- Inner wall and rim of a double-walled hopper for 7.5 kg of warm rice, at 0.7 kg/L.
- Datum: middle of the rim's front edge, on its top face; x sideways, y rearward, z up.
- Outer shell: joins at z -17.7 on an outline of 310 x 410, corners 15. Its floor, z -166 to -163.7, has an opening x ±74.6, y 128.9 to 358.1, and is welded to the throat all round it. A tab at each side, at x ±150.7, y 195.5, rises to z -8.4, under the reed switch.
- Trough below: the rice must drop inside x ±75, y 128 to 359.
- Lid: a plug x ±136, y 19 to 372, hangs 14 deep. Magnets 6 mm in diameter lie at x ±146.4, y 195.5, z 5.3.
- Two reed switches, 6 x 25 mm, must lie about 5 mm from the magnets, sealed from water.
- Washed daily.
- 1,500 a year.

7.5 kg at 0.7 kg/L is 10.7 L. The funnel opens from 144 x 224 mm at the throat to 274 x 355 at the rim, and holds about 11 L below the lid's plug. The plug has 1 mm of room all round.

PP suits warm, sour rice and daily washing, and it welds to a shell of the same plastic. Injection moulding gives funnel, rim and switch seats in one piece. The walls are 2.3 to 2.5 mm thick and widen upward, so they draw from the tool.

The rim turns outward and down to the seam. The throat runs on 10 mm below the shell's floor, so rice falls inside the trough.

Under each side of the rim, a low wall forms a cradle for a reed switch, with 0.1 mm of play and a notch for its lead. The shell's tab keeps the switch in. The switch lies 5 mm from its magnet through unbroken skin, and the closed double wall keeps water out. The front slopes at only 43°, so rice flow there must be tested.

CAD program (build123d, mm):

```python
"""Hopper liner. The brief's datum lies at x 0, y -104, z 612 here; the axes point the same ways."""

from math import hypot
from build123d import *

SIDES = (-1, 1)
SKIN = 2.3
BAND_Z = 592
RIM_Z = 612
HOPPER_SEAM = BAND_Z + SKIN
RIM = (155, -104, 306, 15)
FUNNEL_ROWS = [(436, 72, 27.5, 251.5, 10), (452, 72.3, 27.2, 251.8, 10), (491, 96, -15, 266.7, 10), (556, 135.9, -84.9, 267.9, 10), (RIM_Z, 137, -86, 269, 10)]
PLUG = (136, -85, 268, 10)
VENT_PIP = (10, 4.4, 0.8)  # a sealed vent on the seam of the double wall: length, height and rise
REED_D, REED_LENGTH, REED_Y, CRADLE_WALL, CRADLE_PLAY = 6, 25, (PLUG[1] + PLUG[2]) / 2, 1.3, 0.1
REED = (149.3, RIM_Z - SKIN - REED_D / 2 - CRADLE_PLAY)


def level(z):
    return Plane.XY.offset(z)


def outline(corners, plane=Plane.XY):
    """A closed outline through corners (u, v) or (u, v, radius)."""
    if sum(a[0] * b[1] - b[0] * a[1] for a, b in zip(corners, corners[1:] + corners[:1])) < 0:
        corners = corners[::-1]
    face = Face(Wire.make_polygon([c[:2] for c in corners]))
    for radius in {c[2] for c in corners if len(c) == 3}:
        face = face.fillet_2d(radius, [v for v in face.vertices() if any(c[2:] == (radius,) and hypot(v.X - c[0], v.Y - c[1]) < 1e-4 for c in corners)])
    return face.moved(plane.location)


def window(u0, u1, v0, v1, plane, radius=0):
    return outline([(*c, radius) if radius else c for c in ((u0, v0), (u1, v0), (u1, v1), (u0, v1))], plane)


def centred(at, size, plane, radius=0):
    return window(at[0] - size[0] / 2, at[0] + size[0] / 2, at[1] - size[1] / 2, at[1] + size[1] / 2, plane, radius)


def slots(spots, length, width, plane, angle=0):
    with BuildSketch(plane) as shape, Locations(*spots):
        SlotOverall(length, width, rotation=angle)
    return shape.sketch


def plan(z, half, front, back, radius, inset=0):
    return window(inset - half, half - inset, front + inset, back - inset, level(z), max(radius - inset, 1))


def lofted(sections, mode=Mode.ADD):
    return loft(sections, ruled=True, mode=mode)


def blend(body, z, radius):
    """Rounds the edges that lie at the height z."""
    fillet([e for e in body.edges() if all(abs((e @ t).Z - z) < 0.01 for t in (0, 0.5, 1))], radius)


def funnel_body(outset=0):
    """The room for the rice, grown by outset."""
    drops = (0, 0.45 * outset, 0.45 * outset, 0.45 * outset, 0)
    with BuildPart() as body:
        lofted([plan(row[0] - drop, *row[1:], inset=-outset) for row, drop in zip(FUNNEL_ROWS, drops)])
    return body.part


def cap_body(bottom, top, inset=0):
    """The band round the rim, or the room that lies so far within it."""
    with BuildPart() as body:
        lofted([plan(bottom, *RIM, inset=inset), plan(top - inset, *RIM, inset=inset + 0.3)])
        blend(body, top - inset, 2 - inset / 2)
    return body.part


def vent_pip(face, keep):
    """What lies above or below the seam of a pip on that face; the face's origin lies on the seam."""
    length, height, rise = VENT_PIP
    with BuildPart() as pip:
        lofted([slots([(0, 0)], length - less, height - less, face.offset(out)) for out, less in ((-0.5, 0), (rise, 2))])
        split(bisect_by=level(face.origin.Z), keep=keep)
    return pip.part


HOPPER_VENT = Plane((0, RIM[2], HOPPER_SEAM), x_dir=(-1, 0, 0), z_dir=(0, 1, 0))


def cradle(side, x, floor, way):
    """A low wall round a reed switch that lies at x along the outer wall; way leads from the floor to its open side."""
    inner, end, top = x - REED_D / 2 - CRADLE_PLAY, REED_LENGTH / 2 + CRADLE_PLAY, floor + way * (REED_D - 0.5)
    box = lambda more, z: window(side * (inner - more), side * (x + REED_D / 2 + 1), REED_Y - end - more, REED_Y + end + more, level(z))
    with BuildPart() as wall:
        lofted([box(CRADLE_WALL, floor - way), box(CRADLE_WALL - 0.1, top)])
        lofted([box(0, floor - way), box(0.1, top)], Mode.SUBTRACT)
    return wall.part


with BuildPart() as liner:
    add(cap_body(HOPPER_SEAM, RIM_Z))
    add(cap_body(HOPPER_SEAM, RIM_Z, SKIN), mode=Mode.SUBTRACT)
    add(funnel_body(SKIN))
    add(funnel_body(), mode=Mode.SUBTRACT)
    add([*[cradle(s, REED[0], RIM_Z - SKIN, -1) for s in SIDES], vent_pip(HOPPER_VENT, Keep.TOP)])
    for s in SIDES:  # a notch for the switch's lead
        lofted([centred((s * REED[0], REED_Y + REED_LENGTH / 2), (wide, 4), level(REED[1] + v)) for v, wide in ((1.5, 2.8), (-REED_D / 2, 3))], Mode.SUBTRACT)

result = liner.part
```
